Please design the piece that carries a lift motor on the end of a drone's carbon arm, 40 h9 outside. Datum: where the rotor's upright axis crosses the tube's axis, x outward.

- The tube ends at x = 25 and must not turn.
- The motor stands on z = 32 with M4 threads at x = ±16, y = ±28. A round boss, 52 mm across, projects 1.5 mm below its foot.
- Two 5 mm leads and a 4 mm lead come out of the tube and must return inboard under the motor to a controller beyond x = -60. A 2 mm lead runs from there to the lamp. Side by side the four need 22 mm.
- A lamp with a 35.9 mm spigot, 5 mm long, closes the outer end at x = 52.
- A guard is screwed on below, its floor at z = -34, 50 mm wide inside. The floor has M3 screw holes at x = -36 and x = 20, both at y = -5, and a 7 mm hole at x = 36, y = 0 for a drain.

Thrust is up to 353 N, torque up to 22 N m. Rain gets in with the leads. Volume: 400 a year.

The leads decide this shape: they have to turn back between tube and motor. They rise through a window from x = 27 to 45, just past the tube's end, and run inboard in a channel 26 mm wide. Its floor at z = 23.5 leaves 7 mm under the motor's boss. The window's edges, above and below, are rounded to 1 mm: left square, they could chafe through the live leads under the motor's vibration. The window is 23 mm wide, 1 mm more than the four leads need, and the channel's floor runs 1.5 mm past its sides and outer end, which gives the upper round its room.

I mill it from 6061 in one piece. A 47 mm barrel grips 85 mm of tube, with a slit below and three M4 screws. A 3 mm dowel keeps the motor upright. Past x = 25 the bore narrows to 36 mm, which stops the tube and seats the lamp.

The table is 6 mm thick and 72 mm wide only round the four motor screws, then narrows to 40 mm to save weight. A recess 52.1 mm across centres the motor, so the screws need not.

A 5 mm drain at x = 36, under the window, lets the rain out. The lug along the bottom takes two M3 threads for the guard, both on one side of the slit.

The part in CadQuery (millimetres):

```python
"""Motor mount. Pinches the tube's end. The leads leave the tube, turn up through a window and run back in a channel under the motor."""

import math
import cadquery as cq


def tand(angle):
    return math.tan(math.radians(angle))


ARM_D = 40
CLEAR = {3: 3.4, 4: 4.5, 5: 5.5, 6: 6.6}  # ISO 273 clearance holes
LEAD_IN = 0.5
M3_THREAD = 8
SLIT, CLAMP_PLAY = 1.5, 0.06  # of the pinch clamp, before it is drawn up
RIB_FILLET = 6.6
SIDE_FILLET = 3.5
LUG_W = 18
LUG_Z = -34
PINCH_Z = -29
DOWEL_SEAT = 2.97
DOWEL_X = 42
SAW_D = 50
SAW_Z = -41
MOUNT_D, MOUNT_FROM, MOUNT_TO, TUBE_END = 47, -60, 52, 25
MOUNT_PINCH_XS, MOUNT_SAW_X = (-48, -24, 0), 4
TABLE_Z, TABLE_T, TABLE_W, TABLE_L, NECK_W = 32, 6, 72, 48, 40
CHANNEL_W, CHANNEL_Z, WINDOW_FROM, WINDOW_TO = 26, 23.5, 27, 45
WINDOW_LEDGE, WINDOW_ROUND = 1.5, 1  # the channel's floor past the window's sides and outer end; the radius of the window's edges, which keeps them from chafing the leads
MOTOR_SCREWS = [(x, y) for x in (16, -16) for y in (28, -28)]
DRAIN_X, DRAIN_D = 36, 5  # lets out the rain that comes in by the leads' window
SHOE_SCREWS = [(-36, -5), (20, -5)]  # both on one side of the slit
LAMP_SEAT_D = 36
COVER_D = 52
PILOT_D, PILOT_DEPTH = COVER_D + 0.1, 2  # in the mount

TAP_PITCH = {3: 0.5, 4: 0.7, 5: 0.8, 6: 1}


def tap_drill_depth(d, depth):
    """How deep the full diameter of the tap drill goes under a blind thread."""
    return depth + 3 * TAP_PITCH[d]


def tapped_hole(d, depth):
    """The room of a blind tapped hole under z = 0, with the drill's point."""
    core, floor = (d - TAP_PITCH[d]) / 2, -tap_drill_depth(d, depth)
    return (
        cq.Workplane("XZ")
        .polyline([(0, 0), (0, floor - core * tand(20)), (core, floor), (core, -depth), (d / 2, -depth), (d / 2, 0)])
        .close()
        .revolve(360, (0, 0), (0, 1))
    )


def tube_bore(start, end, d=ARM_D + CLAMP_PLAY):
    """The room for a tube along x, with its lead-in at the start."""
    r = d / 2
    return (
        cq.Workplane("XY")
        .polyline([(start, 0), (start, r + LEAD_IN), (start + LEAD_IN, r), (end, r), (end, 0)])
        .close()
        .revolve(360, (0, 0), (1, 0))
    )


def saw_cut(start, end):
    """The slit of a pinch clamp under the tube."""
    return (
        cq.Workplane("XZ")
        .center((start + end) / 2, SAW_Z)
        .slot2D(abs(end - start) + SAW_D, SAW_D)
        .extrude(SLIT / 2, both=True)
    )


def mount_body():
    """The mount seen along the tube: pinch lug, ring, neck and the table for the motor."""
    under = TABLE_Z - TABLE_T
    ring = MOUNT_D / 2
    reach = ring + RIB_FILLET
    # centres of the fillets at the lug and at the neck
    lug_x = LUG_W / 2 + RIB_FILLET
    lug = (lug_x, -math.sqrt(reach**2 - lug_x**2))
    neck = (math.sqrt(reach**2 - (under - RIB_FILLET) ** 2), under - RIB_FILLET)
    return (
        cq.Workplane("YZ")
        .workplane(offset=MOUNT_FROM)
        .moveTo(0, LUG_Z)
        .lineTo(LUG_W / 2, LUG_Z)
        .lineTo(LUG_W / 2, lug[1])
        .tangentArcPoint((lug[0] * ring / reach, lug[1] * ring / reach), relative=False)
        .tangentArcPoint((neck[0] * ring / reach, neck[1] * ring / reach), relative=False)
        .tangentArcPoint((neck[0], under), relative=False)
        .lineTo(TABLE_W / 2, under)
        .lineTo(TABLE_W / 2, TABLE_Z)
        .lineTo(0, TABLE_Z)
        .mirrorY()
        .extrude(MOUNT_TO - MOUNT_FROM)
    )


def table_surround():
    """What is cut away around the table's outline."""
    run = (TABLE_W - NECK_W) / 2
    half = [(MOUNT_FROM, NECK_W / 2), (-TABLE_L / 2 - run, NECK_W / 2), (-TABLE_L / 2, TABLE_W / 2), (TABLE_L / 2, TABLE_W / 2), (TABLE_L / 2 + run, NECK_W / 2), (MOUNT_TO, NECK_W / 2)]
    top = cq.Workplane("XY", origin=(0, 0, TABLE_Z))
    table = (
        top.polyline([(x, -y) for x, y in half] + half[::-1])
        .close()
        .extrude(-TABLE_T - 2)
        .edges("|Z and (not <X) and (not >X)")
        .fillet(RIB_FILLET)
    )
    return top.rect(-3 * MOUNT_FROM, 2 * TABLE_W).extrude(-TABLE_T - 2).cut(table)


# the window and the channel: from, to, width, and floor
LEAD_WAYS = [(WINDOW_FROM, WINDOW_TO, CHANNEL_W - 2 * WINDOW_LEDGE, 10), (MOUNT_FROM - 12, WINDOW_TO + WINDOW_LEDGE, CHANNEL_W, CHANNEL_Z)]


def lead_way(start, end, width, floor):
    return (
        cq.Workplane("XY", origin=((start + end) / 2, 0, floor))
        .rect(end - start, width)
        .extrude(TABLE_Z - floor)
        .edges("|Z")
        .fillet(SIDE_FILLET)
    )


def lead_room():
    """The bore past the tube, the window and the channel, with the window's upper and lower edges rounded."""
    room = cq.Workplane("YZ").circle(LAMP_SEAT_D / 2).extrude(MOUNT_TO + 1, both=True)
    for way in LEAD_WAYS:
        room = room.union(lead_way(*way))
    window = cq.selectors.BoxSelector(
        (WINDOW_FROM - 1, -CHANNEL_W / 2, 1),
        (WINDOW_TO + 1, CHANNEL_W / 2, CHANNEL_Z + 1),
        boundingbox=True,
    )
    return room.edges("not |Z").edges(window).fillet(WINDOW_ROUND)


mount = (
    mount_body()
    .cut(table_surround())
    .cut(tube_bore(MOUNT_FROM, TUBE_END))
    .cut(lead_room())
)
mount = (
    mount.faces(">Z")
    .workplane(origin=(0, 0, TABLE_Z))
    .hole(PILOT_D, PILOT_DEPTH)
    .pushPoints(MOTOR_SCREWS)
    .hole(CLEAR[4], TABLE_T + 1)
)
mount = mount.cut(saw_cut(2 * MOUNT_FROM, MOUNT_SAW_X))
mount = mount.cut(cq.Workplane("XY", origin=(-DOWEL_X, 0, 0)).circle(DOWEL_SEAT / 2).extrude(ARM_D))

# across the slit lug along y: clear on the +y side, tapped M4 on the other
pinch = cq.Workplane("XZ").pushPoints([(x, PINCH_Z) for x in MOUNT_PINCH_XS])
mount = mount.cut(pinch.circle(CLEAR[4] / 2).extrude(-LUG_W))
mount = mount.cut(pinch.circle(4 / 2).extrude(LUG_W))

mount = mount.cut(cq.Workplane("XY", origin=(DRAIN_X, 0, 0)).circle(DRAIN_D / 2).extrude(LUG_Z))
shoe_hole = tapped_hole(3, M3_THREAD).rotate((0, 0, 0), (1, 0, 0), 180)
for x, y in SHOE_SCREWS:
    mount = mount.cut(shoe_hole.translate((x, y, LUG_Z)))

result = mount
```
